The return line of a tractor valve needs a check valve so that the valve stays full of oil. This part houses its poppet and spring and carries the hose to the tank. Zero is the end that faces the valve.

There it screws onto a nipple whose G 3/8 male stud is 12 mm long, over a copper washer 17 × 23 × 1.5. The nipple's end, at 10.5, is the poppet's seat. The poppet has a 10.5 mm neck, then a guided part of 12.9 mm from 19 to 27.5 when shut. It must lift 3 mm and stop. Its spring, 10 mm outside and 8.4 inside, ends where the poppet stops.

Oil leaves through the poppet's hollow back, 45 L/min at up to 25 bar. The hose has a G 3/8 stud end to ISO 1179, in line with the nipple. Plan for 3,000 a year.

Everything lies on one axis, so this is a lathe part: 25 mm hexagon bar in free-cutting steel, 54.5 mm long and painted. The bar's flats take the spanner along the whole length.

Both ends get the same G 3/8 hole, tapped 17 mm deep, 12 of full thread for the stud and 5 for the tap's lead, and drilled flat to 19.5. One set of tools cuts both. Over the thread the wall is 4.2 mm at the flats, and 25 bar makes only 2.5 × 8.3 / 4.2 = 5 MPa there.

Past that drilling, from 19.5, a 13 mm bore guides the poppet and stops at 30.5, which is its back end plus 3 mm of lift. That shoulder also carries the spring. An 8.5 mm hole leads on through a 4.5 mm web to the hose port. It gives 57 mm², so the oil runs at 13 m/s.

CAD program (FreeCAD, mm):

```python
"""Outlet housing."""

from math import cos, radians, sin, tan

import FreeCAD as App
import Part
from FreeCAD import Vector

G38 = (16.66, 1.337, 15.25)  # G 3/8 to ISO 228-1; ports to ISO 1179-1
STUD_L = 12
WASHER_T = 1.5
PORT_DRILL = 19.5
PORT_TAP = STUD_L + 5  # full thread for the stud, and room for the tap's lead
POPPET_L = 17
POPPET_BORE = 13
CHECK_LIFT = 3
BIG_HEX = 25
BARREL_L = 54.5
NIPPLE_THREAD, BARREL_WAY = STUD_L, 8.5
BARREL_SEAT = NIPPLE_THREAD - WASHER_T
BARREL_STOP = BARREL_SEAT + POPPET_L + CHECK_LIFT


def bevel(flats, z, way):
    """The 30 degree chamfer on a hexagon's corners at the face z, running out along way."""
    return [(flats / 2 - 0.3, z), (flats / 2 + 2.3, z + way * 2.6 * tan(radians(30)))]


def hexagon(flats, z0, z1):
    """A length of hexagon bar, chamfered at both ends."""
    profile = [(0, z0), *bevel(flats, z0, 1), *bevel(flats, z1, -1)[::-1], (0, z1), (0, z0)]
    envelope = Part.Face(Part.makePolygon([Vector(x, 0, z) for x, z in profile])).revolve(
        Vector(0, 0, 0), Vector(0, 0, 1), 360
    )
    r = flats / 2 / cos(radians(30))
    corners = [Vector(r * cos(radians(60 * i)), r * sin(radians(60 * i)), z0) for i in range(6)]
    bar = Part.Face(Part.makePolygon(corners + corners[:1])).extrude(Vector(0, 0, z1 - z0))
    return bar.common(envelope)


top, down = Vector(0, 0, BARREL_L), Vector(0, 0, -1)

result = hexagon(BIG_HEX, 0, BARREL_L)
for bore in (
    Part.makeCylinder(G38[0] / 2, PORT_TAP, top, down),
    Part.makeCylinder(G38[2] / 2, PORT_DRILL, top, down),
    Part.makeCylinder(G38[0] / 2, PORT_TAP),
    Part.makeCylinder(G38[2] / 2, PORT_DRILL),
    Part.makeCylinder(POPPET_BORE / 2, BARREL_STOP),
    Part.makeCylinder(BARREL_WAY / 2, BARREL_L),
):
    result = result.cut(bore)

Part.show(result)
```
